- Carries an upright whip antenna, 162 mm long and 12 g, on the sloping rear shoulder of a drone's canopy.
- Datum: canopy centre, x toward the tail, z up, mm. The skin's outside is an ellipsoid with half axes 221, 146 and 123. It is 1.3 thick, slopes about 37° here and has an upright hole 20.8 across at (141, -59).
- The antenna screws on to a sealed bulkhead jack with a 6.35 mm thread, 11 long. Behind its panel the jack has a hexagon 8 across flats and 2.5 high, then a crimped lead. Its nut, 1.7 thick, goes on from outside.
- Nobody can hold the jack from inside while the nut is tightened.
- Exposed to rain; 150 are needed each year.

An upright antenna on a 37° slope needs a stub with a level top and a foot cut to the canopy. I print it in PA12, since the slanted, curved foot would make a mould awkward.

The stub is 20 mm across and its top lies at z = 89, about 8 mm above the skin at its middle. That just clears the skin on the uphill side, so the nut can be turned. Below, a flange 30 across and 2 thick follows the skin's inside with 0.2 mm for glue.

The jack comes up from inside through a 6.75 mm hole. Its hexagon sits in a pocket 8.5 across flats and 2.5 deep, which keeps it from turning while the nut is tightened from outside. Above the pocket 2.5 mm of roof remains as the panel, so 8.5 mm of thread stands out for nut and antenna. The rest is bored to 16 mm, leaving a 2 mm wall.

CAD program (FreeCAD, mm):

```python
"""Whip boss."""

import math
import FreeCAD as App
import Part
from FreeCAD import Vector

CLEAR = {2.5: 2.9, 3: 3.4, 4: 4.5, 5: 5.5, 6: 6.5, 12: 12.5, 16: 16.5}
PRINT_PLAY = 0.25


def polar(radius, angles):
    return [(radius * math.cos(math.radians(a)), radius * math.sin(math.radians(a))) for a in angles]


DOME = (221, 146, 123)
SKIN = 1.3
WHIP_AT = (141, -59)
WHIP_BOSS_D = 20
WHIP_H = 89
BOSS_ROOF = 2.5
SMA_FLATS = 8
SMA_COLLAR = 2.5
FRAME_GAP = 0.2
FRAME_T = 2
BOND_FLANGE = 7


def oval(x, a, b):
    """An ellipse as one smooth closed curve, for lofts."""
    points = [Vector(x, y * a, z * b) for y, z in polar(1, range(0, 360, 15))]
    curve = Part.BSplineCurve()
    curve.interpolate(Points=points, PeriodicFlag=True, Parameters=[float(i) for i in range(len(points) + 1)])
    return Part.Wire([curve.toShape()])


def bore(place, d, depth):
    """A hole down from a place."""
    return Part.makeCylinder(d / 2, depth, place - Vector(0, 0, depth))


def dome(inset=0):
    """The canopy's egg, solid."""
    a, b, c = (half - inset for half in DOME)
    sections = [oval(a * along, b * across, c * across) for across, along in polar(1, range(-85, 86, 10))]
    return Part.makeLoft(sections, True, False, False, 8)


def bond_flange(place, d, height):
    """A flange for the bond, between the skin's inside and the frame's."""
    length = 2 * height + 16
    flange = Part.makeCylinder(d / 2 + BOND_FLANGE, length, place - Vector(0, 0, length / 2))
    return flange.common(dome(SKIN + FRAME_GAP)).cut(dome(SKIN + FRAME_GAP + FRAME_T))


def antenna_boss(place, d, height, roof):
    """Stands through the skin, and gives an upright antenna a flat seat."""
    inner_d = d - 2 * FRAME_T
    post = Part.makeCylinder(d / 2, height, place - Vector(0, 0, height))
    boss = bond_flange(place, inner_d, height).fuse(post).removeSplitter()
    boss = boss.cut(bore(place, CLEAR[6] + PRINT_PLAY, height))
    return boss.cut(bore(place - Vector(0, 0, roof), inner_d, height))


def jack_pocket(place):
    """Holds a jack's hexagon, so that its nut is tightened from outside."""
    radius = (SMA_FLATS / 2 + PRINT_PLAY) / math.cos(math.radians(30))
    corners = [place + Vector(x, y, -BOSS_ROOF) for x, y in polar(radius, range(0, 360, 60))]
    pocket = Part.Face(Part.makePolygon(corners + corners[:1]))
    return pocket.extrude(Vector(0, 0, -SMA_COLLAR))


WHIP_SEAT = Vector(*WHIP_AT, WHIP_H)

part = antenna_boss(WHIP_SEAT, WHIP_BOSS_D, 24, BOSS_ROOF + SMA_COLLAR)
part = part.cut(jack_pocket(WHIP_SEAT))

result = part.removeSplitter()
Part.show(result)
```
